This is the front cover of a driverless truck, over its steering motor, batteries and electrics. It comes off forward for service. 300 a year, indoors.

Heights are from the floor, depths forward from the steel frame's front edge. The frame is 378 either side of the middle up to 425, then slopes in to 240 at 720. A steel skirt ends at 207. Nothing may stand further forward than the bumper, at 253.

Most of the contents end at 214 up to a height of 520, at 204 up to 590 and at 180 above that. Only a steel nose, 124 wide with its top at 682, and the camera gear under it reach 240. The camera looks out at 598 through at least 70 x 18.

The top stays open for a separate deck, 326 wide with its front at 146, and for a tiller column of 58 diameter centred at 190. The column's 82 disc turns above the cover, from 722 up, and the stops and screw under the disc reach 40 either side of the middle. Each shoulder takes three 22 mm buttons at depth 73, heights 586, 630 and 676.

A cover 730 wide at 300 a year suits vacuum forming: one raised tool, against a very large mould. ABS forms well and takes bonded fixings inside. The finished wall is 2.4 mm.

It comes off the tool in the direction it comes off the truck, so all sides lean 3 degrees that way. The outline follows the frame's slope, 12 inside it at the foot, and trims to a 3 mm gap at frame and skirt. The front stands at 220 and leans back above 520, with faceted corners and generous radii so that the sheet doesn't thin at sharp edges.

Only the camera and steel nose need more depth, so I add a local nose 192 wide that reaches 246. This stays behind the bumper and keeps the rest shallow. A shallow round dish marks the front. Its inside comes back to 213.6, and the contents behind it end at 202.

The top opening, the 76 x 22 camera slot and the rims are routed after forming. The six 22.5 mm button holes are drilled in a jig.

The model, in build123d:

```python
"""Shell. x runs across from the middle and z up from the floor; forward is -y, and the frame's front edge is at y = -212."""

import math
from functools import cache
from build123d import *

UP = (0, 0, 1)
DOWN = (0, 0, -1)
BACK = (0, 1, 0)
SIDES = (-1, 1)
ORIGIN = (0, 0, 0)


def both(half):
    """The corners of a symmetric outline, from those of its right half."""
    return half + [(-c[0], *c[1:]) for c in half[::-1]]


SHELL_X, SHELL_KNEE, SHELL_TOP_X, SHELL_TOP, SHELL_BOTTOM = 366, 435, 226, 728, 210
SHELL_ROOT, SHELL_BACK, SHELL_FRONT, SHELL_WALL, SHELL_DRAFT = -205, -215, -432, 2.4, 3
SHELL_FRONT_KNEE, SHELL_FRONT_TOP = 520, (-380, 800)
SHELL_FACET, SHELL_FACET_KNEE, SHELL_FACET_TOP = 453, 450, (388, 800)
SHELL_BLEND, SHELL_EDGE = 50, 14
NOSE_X, NOSE_BOTTOM, NOSE_FRONT, NOSE_ROOT = 96, 554, -458, -370
DISH_Z, DISH_D, DISH_DEPTH = 415, 176, 4
SLOT_Z, SLOT_W, SLOT_H = 598, 76, 22
DECK_X = 163
DECK_FRONT = -358
DECK_CORNER = 27
SEAM = 3
BUTTON_Y, STOP_Z, BUTTON_ZS, BUTTON_HOLE = -285, 676, (630, 586), 22.5  # 22 mm panel buttons
TILLER_Y = -402
HOUSING_D = 58
DISC_D = 82


def plane_x(x=0):
    """Sketches in (y, z); extrudes toward +x."""
    return Plane.YZ.offset(x)


def plane_y(y=0):
    """Sketches in (x, z); extrudes toward -y."""
    return Plane.XZ.offset(-y)


def plane_z(z=0):
    return Plane.XY.offset(z)


def at(point, way=UP, x=None):
    """The place of a piece whose own z axis points along way."""
    return Plane(point, x_dir=x, z_dir=way).location


def outline(corners, inset=0):
    """A face from corners (u, v) or (u, v, radius)."""
    face = Face(Wire.make_polygon([c[:2] for c in corners]))
    for c in corners:
        if len(c) > 2:
            face = face.fillet_2d(c[2], [min(face.vertices(), key=lambda v: math.dist((v.X, v.Y), c[:2]))])
    if inset:
        face = Face(face.outer_wire().offset_2d(-inset, kind=Kind.INTERSECTION))
    return face if face.normal_at().Z > 0 else -face


def block(xs, ys, zs, mode=Mode.ADD):
    with Locations((sum(xs) / 2, sum(ys) / 2, sum(zs) / 2)):
        Box(abs(xs[1] - xs[0]), abs(ys[1] - ys[0]), abs(zs[1] - zs[0]), mode=mode)


def boss(points, way, diameter, length, mode=Mode.ADD):
    with Locations(*(at(p, way) for p in points)):
        Cylinder(diameter / 2, length, align=(Align.CENTER, Align.CENTER, Align.MIN), mode=mode)


def hole(points, way, diameter, depth):
    boss(points, way, diameter, depth, Mode.SUBTRACT)


def turned(profile, place=Location(), mode=Mode.ADD):
    """Revolves corners (radius, z) about the z axis of place."""
    add(place * Solid.revolve(Plane.XZ * outline(profile), 360, Axis.Z), mode=mode)


def creases(part):
    """The edges at which two faces meet at an angle."""
    faces = {}
    for face in part.faces():
        for edge in face.edges():
            faces.setdefault(edge, []).append(face)
    return [e for e, pair in faces.items() if len(pair) == 2 and pair[0].normal_at(e @ 0.5).dot(pair[1].normal_at(e @ 0.5)) < 0.999]


def on_shell_slope(side, z):
    """A place on the shell's drafted shoulder, z outward."""
    slope, lean = math.atan2(SHELL_X - SHELL_TOP_X, SHELL_TOP - SHELL_KNEE), math.radians(SHELL_DRAFT)
    x = SHELL_X - (z - SHELL_KNEE) * math.tan(slope) - (SHELL_ROOT - BUTTON_Y) * math.tan(lean) / math.cos(slope)
    return at((side * x, BUTTON_Y, z), (side * math.cos(slope) * math.cos(lean), -math.sin(lean), math.sin(slope) * math.cos(lean)))


def spot(place, point=ORIGIN):
    """Where a point of a placed piece lies."""
    return tuple((place * Pos(point)).position)


def heading(place, way=UP):
    """Where a direction of a placed piece points."""
    return tuple(round(v, 12) for v in (place * Pos(way)).position - place.position)


@cache
def shell_body(inset):
    """The shell's skin, or with an inset of one wall the former that it is drawn over. It runs on past the trimmed rims."""
    shoulders = outline(both([(SHELL_X, SHELL_BOTTOM - 30), (SHELL_X, SHELL_KNEE, 160), (SHELL_TOP_X, SHELL_TOP)]), inset)
    envelope = plane_y(SHELL_ROOT) * Solid.extrude_taper(shoulders, (0, 0, 300), SHELL_DRAFT)
    nose = plane_y(NOSE_ROOT) * Solid.extrude_taper(outline(both([(NOSE_X, NOSE_BOTTOM, 34), (NOSE_X, SHELL_TOP + 60)]), inset), (0, 0, NOSE_ROOT - NOSE_FRONT - inset), SHELL_DRAFT)
    nose = nose.fillet(16 - inset, [e for e in nose.faces().sort_by(Axis.Y)[0].edges() if (e @ 0.5).Z < SHELL_TOP])
    with BuildPart() as body:
        add(envelope)
        with BuildSketch(plane_x()):  # the front leans back above its knee
            add(outline([(0, 100), (SHELL_FRONT, 100), (SHELL_FRONT, SHELL_FRONT_KNEE, 300), SHELL_FRONT_TOP, (0, SHELL_FRONT_TOP[1])], inset))
        extrude(amount=500, both=True, mode=Mode.INTERSECT)
        for s in SIDES:  # corner facets
            with BuildSketch(Plane(ORIGIN, x_dir=(s, -1, 0), z_dir=(-1, -s, 0))):
                add(outline([(-400, 100), (SHELL_FACET, 100), (SHELL_FACET, SHELL_FACET_KNEE, 400), SHELL_FACET_TOP, (-400, SHELL_FACET_TOP[1])], inset))
            extrude(amount=900, both=True, mode=Mode.INTERSECT)
        fillet([e for e in creases(body.part) if (e @ 0.5).Y < SHELL_BACK - 35 and abs((e % 0.5).Z) > 0.5], SHELL_BLEND - inset)
        add(nose & envelope)
        fillet([e for e in creases(body.part) if NOSE_BOTTOM - 10 < (e @ 0.5).Z < SHELL_TOP - 25 and abs((e @ 0.5).X) < NOSE_X and (e @ 0.5).Y < NOSE_ROOT], 8 + inset)
        fillet([e for e in creases(body.part) if (e @ 0.5).Z > SHELL_TOP - 25 and (e @ 0.5).Y < SHELL_BACK], SHELL_EDGE - inset)
        rim = DISH_D / 2 + inset / 6
        turned([(0, DISH_DEPTH), (rim - 3 * DISH_DEPTH, DISH_DEPTH), (rim + 3, -1), (0, -1)], at((0, SHELL_FRONT + inset, DISH_Z), BACK), Mode.SUBTRACT)
    return body.part


DECK_OPENING = both([(DECK_X + SEAM, SHELL_ROOT + 10), (DECK_X + SEAM, DECK_FRONT - SEAM, DECK_CORNER + SEAM), (DISC_D / 2 + 2, DECK_FRONT - SEAM, 8),
                     (DISC_D / 2 + 2, TILLER_Y - HOUSING_D / 2 - SEAM, 28)])
BUTTON_PLACES = [on_shell_slope(s, z) for s in SIDES for z in BUTTON_ZS]
STOP_PLACES = [on_shell_slope(s, STOP_Z) for s in SIDES]


@cache
def make_shell():
    with BuildPart() as shell:
        add(shell_body(0))
        block((-400, 400), (NOSE_FRONT - 10, SHELL_BACK), (SHELL_BOTTOM, SHELL_TOP + 10), Mode.INTERSECT)
        add(shell_body(SHELL_WALL), mode=Mode.SUBTRACT)
        with BuildSketch(plane_z(SHELL_TOP - 25)):
            add(outline(DECK_OPENING))
        extrude(amount=30, mode=Mode.SUBTRACT)
        with BuildSketch(plane_y(NOSE_FRONT + 5)):
            with Locations((0, SLOT_Z)):
                RectangleRounded(SLOT_W, SLOT_H, 5)
        extrude(amount=10, mode=Mode.SUBTRACT)
        for place in BUTTON_PLACES + STOP_PLACES:
            hole([spot(place, (0, 0, 2))], heading(place, DOWN), BUTTON_HOLE, 8)
    return shell.part


result = make_shell()
```
